- Floor for the parts of a shear's feed slot without rollers, so that no hand gets in from below. One design must suit three places: middle, left and right.
- Datum: the lower cutting edge, level with the plate's underside.
- The slot's roof is 19 mm above it and begins 250 mm in front. The slot may be 20 mm high at most, and plates must not catch on its floor.
- Behind: the mild steel blade seat, its front face 120 mm before the edge, with a 4 mm chamfer on top.
- Below: the table, 90 mm under the datum.
- Middle place: between two roller brackets 404 mm apart. All brackets end 42 mm before the seat.
- Outer places: from a bracket outward, with 428 mm of room up to a guard plate, which begins 228 mm before the edge. The blade seat ends 283 mm from the bracket.
- An M12 stud comes up through each place, 185 mm before the edge. It is central in the middle, and 168 mm from the bracket at the sides.
- Rollers and blade seat carry the plate. 180 a year.

The slot's height leaves little choice of level. I set the top 1 mm below the plate's path, where the slot is just 20 mm high and a plate slides past without catching.

Each sill is a flat piece of 6 mm S235, 400 × 130 mm, cut by laser and welded to the blade seat by its rear edge. It reaches forward to 250 mm, so floor and roof begin together. The seat's chamfer leaves a groove over the joint for the weld. In the middle place 400 mm leaves 2 mm at each bracket, too little for a finger as far back as the bracket reaches.

The stud decides the cut-out. With the same 2 mm gap at the bracket, it stands 34 mm off the sill's centre on one side at the left and on the other at the right. A slot 16 mm wide and 2 × 34 + 16 = 84 mm long takes all three positions, with 2 mm round the thread.

The sill alone doesn't keep a hand out from below. There are 83 mm between it and the table, and from there the way up is open: for 42 mm behind each bracket, for 26 mm at the far end of an outer sill, and behind that sill's last 119 mm, where the seat has ended. A skirt fixed to the sill would shut off the lower blades' nuts, so I ask the table's designer for a removable one at each place, of 3 mm sheet, 25 mm behind the sill's front edge. It is 81 mm high, and 400 mm long in the middle or 424 mm at the sides, where the last 22 mm, beyond the sill, stand 89 mm high. Its foot is folded 65 mm forward and held to the table by two M6 screws, 30 mm in front of the sill, where a key reaches them, so that the skirt comes off for work on the blades; where a support arm is fitted, the skirt is cut to its outline.

The rollers stand 34 mm above the table, enough for a flat hand to pass under them and come up behind. So I also ask for a strip 30 mm high on the table under each rear roller, from bracket to bracket. The shear mustn't run without skirts and strips.

CAD program (FreeCAD, mm):

```python
"""Feed sill. Stands out from the blade seat as the feed slot's floor; a support arm's M12 stud passes through the cut-out.

The origin is level with the top face, 1 mm below the lower cutting edge.
A removable skirt on the table, a piece of its own that is still to be made, must close the way in under the sill.
"""

import FreeCAD as App
import Part
from FreeCAD import Vector

SEAT_W = 120
ARM_PAD_Y = (-335, -185)
SCREEN_FRONT = -250
SILL_L = 400
SILL_T = 6
SILL_SLOT = (84, 16)


def slot(length, width, centre):
    """A face in XY with round ends, along x; length is overall."""
    r = width / 2
    x = length / 2 - r
    edges = [
        Part.LineSegment(centre + Vector(-x, -r, 0), centre + Vector(x, -r, 0)),
        Part.Arc(centre + Vector(x, -r, 0), centre + Vector(x + r, 0, 0), centre + Vector(x, r, 0)),
        Part.LineSegment(centre + Vector(x, r, 0), centre + Vector(-x, r, 0)),
        Part.Arc(centre + Vector(-x, r, 0), centre + Vector(-x - r, 0, 0), centre + Vector(-x, -r, 0)),
    ]
    return Part.Face(Part.Wire([e.toShape() for e in edges]))


sill = Part.makeBox(SILL_L, -SEAT_W - SCREEN_FRONT, SILL_T, Vector(-SILL_L / 2, SCREEN_FRONT, -SILL_T))
sill = sill.cut(slot(*SILL_SLOT, Vector(0, ARM_PAD_Y[1], 0)).extrude(Vector(0, 0, -SILL_T)))

result = sill
Part.show(result)
```
